A trolley climbs from a concrete path onto two heating pipes. If a pipe's end stands high, a free roller on each side must carry the trolley over it.

- It turns on a fixed stainless pin, 19.9 mm in diameter. Measured from the trolley's middle, the pin's shoulder is at 164.5 mm and a steel cheek at 295 mm.
- The pipes are 51 mm in diameter, 420 to 600 mm between centres.
- With the nose already on the pipes, the pin's axis runs 95 mm above the path. Pipes up to 60 mm high must pass underneath untouched.
- Load: up to 2.3 kN on each roller, briefly, at walking pace.
- Always wet, with grit and fertiliser; nobody will grease it.
- 60 a year.

Pipes 60 mm high under an axis at 95 leave a radius of 35 mm. I make the roller 68 mm in diameter, which keeps about 1 mm of air.

The pipe's place varies by 90 mm on each side, so one long plain cylinder serves better than a roller that must be shifted. At 129.5 mm it fills the gap of 130.5 with 1 mm of end play. At the widest gauge the pipe's crown still lies 5.5 mm beyond its end, so there it bears on its edge; the cheek allows no more length.

Acetal runs on the wet pin without grease or a bearing. With the pipe under the roller's middle, the load spreads along the bore, and 2300 / (20.1 × 129.5) is 0.9 MPa. At the widest gauge it presses on the outer end; if 20 mm of the bore carry it there, 2300 / (20.1 × 20) is 5.7 MPa, which acetal still bears for a short run at walking pace. The bore of 20.1 mm leaves 0.2 mm of play. It is turned and bored from a billet, which needs no tool at 60 a year. Chamfers of 2 mm ease the outer edges.

The tread is pressed much harder than the bore. The pipe crosses the roller and touches it at a point, where 2.3 kN makes a peak of about 170 MPa; acetal, which yields at about 65, keeps a dent from about 1.6 × 65 = 105 MPa. So a high pipe end marks the tread, and most of all its outer edge at the widest gauge. How deep that edge dents must be tried with 2.3 kN on a 51 mm pipe before a batch is made.

The model, in build123d:

```python
"""Middle roller. z runs outward along the pin from the roller's inner end, which lies 165 mm from the trolley's middle."""

from build123d import *

MID_ROLLER_D = 68
MID_ROLLER_X = 165
MID_PIN_D = 20
CHEEK_X = 295


def spin(*corners):
    """Revolves an outline of (diameter, z) corners about z."""
    with BuildSketch(Plane.XZ, mode=Mode.PRIVATE) as half:
        Polygon(*[(d / 2, z) for d, z in corners], align=None)
    revolve(half.sketch, Axis.Z)


end, hole = CHEEK_X - 0.5 - MID_ROLLER_X, MID_PIN_D + 0.1
with BuildPart() as roller:
    spin((hole + 1, 0), (MID_ROLLER_D - 4, 0), (MID_ROLLER_D, 2), (MID_ROLLER_D, end - 2), (MID_ROLLER_D - 4, end), (hole + 1, end), (hole, end - 0.5), (hole, 0.5))

result = roller.part
```
